- End plate of a slide inside a dry hull. A 2.1 kg brass block, 104 x 60 mm in section, runs between two such plates to trim the vehicle.
- Datum: the lead screw's axis, 34 mm above the tray.
- Motor, on one plate only: NEMA 17, 22 mm pilot, M3 on a 31 mm square. It sits on the outer face.
- Guide rods: two, 8 mm, at x ±38, held between the plates.
- Tray: M4 screws from below at x ±26.
- The block's nut has a 22 mm flange that stands 6.5 mm proud with its screws, on the face toward the plate without the motor.
- At each end of travel the block stops against the plate with up to 300 N.
- 10 a year.

I use the same plate at both ends, so there is one program and no left or right. It is milled from 6061-T6, 100 x 60 x 10 mm.

The block must land flat on the inner face, so nothing may stand out of it. The motor's screw heads sink into counterbores 4 mm deep, which leaves 6 mm of plate under them. The 23 mm centre hole clears the motor's pilot on one plate and swallows the nut's flange on the other.

The rods sit in blind sockets 6 mm deep. The two plates trap them, so they need no screws.

At the stop, 300 N acts 34 mm above the tray: 10.2 N m. The M4 threads stand in the middle of the thickness, 5 mm from the edge the plate tips on, so the two screws share about 2 kN. That is well within an M4, and each thread keeps 3 mm of metal on both sides.

CAD program (CadQuery, mm):

```python
"""Trim plate."""

import cadquery as cq

LEAD_IN = 0.5
PITCH = {3: 0.5, 4: 0.7, 5: 0.8, 6: 1.0, 8: 1.25, 10: 1.5, 16: 1.5, 20: 1.5, 22: 1.5}
CORE = {3: 2.5, 4: 3.3, 5: 4.2, 6: 5.0, 8: 6.8, 10: 8.5, 16: 14.5, 20: 18.5, 22: 20.5}
CLEAR = {3: 3.4, 4: 4.5, 5: 5.5, 6: 6.6, 10: 10.5}
TRIM_AXIS = 34
TRIM_ROD = 8
TRIM_ROD_X = 38
TRIM_SOCKET = 6
TRIM_PLATE = (100, 60, 10)
TRIM_FOOT_X = 26
NEMA_HOLES = 31


def pair_of(x):
    return [(-x, 0), (x, 0)]


def tap(body, points, d, depth):
    """Blind threads, with the core hole two pitches deeper."""
    return body.pushPoints(points).cboreHole(CORE[d], d, depth, depth=depth + 2 * PITCH[d])


width, height, t = TRIM_PLATE
part = (
    cq.Workplane("XY", origin=(0, height / 2 - TRIM_AXIS, -t))
    .box(width, height, t, centered=(True, True, False))
    .edges("|Z")
    .fillet(4)
    .faces(">Z")
    .workplane(origin=(0, 0, 0))
    .hole(23)
    .rarray(NEMA_HOLES, NEMA_HOLES, 2, 2)
    .cboreHole(CLEAR[3], 6.5, 4)
    .pushPoints(pair_of(TRIM_ROD_X))
    .cskHole(TRIM_ROD, TRIM_ROD + 2 * LEAD_IN, 90, depth=TRIM_SOCKET)
)
front = part.faces("<Y").workplane(origin=(0, -TRIM_AXIS, -t / 2))

result = tap(front, pair_of(TRIM_FOOT_X), 4, 9)
```
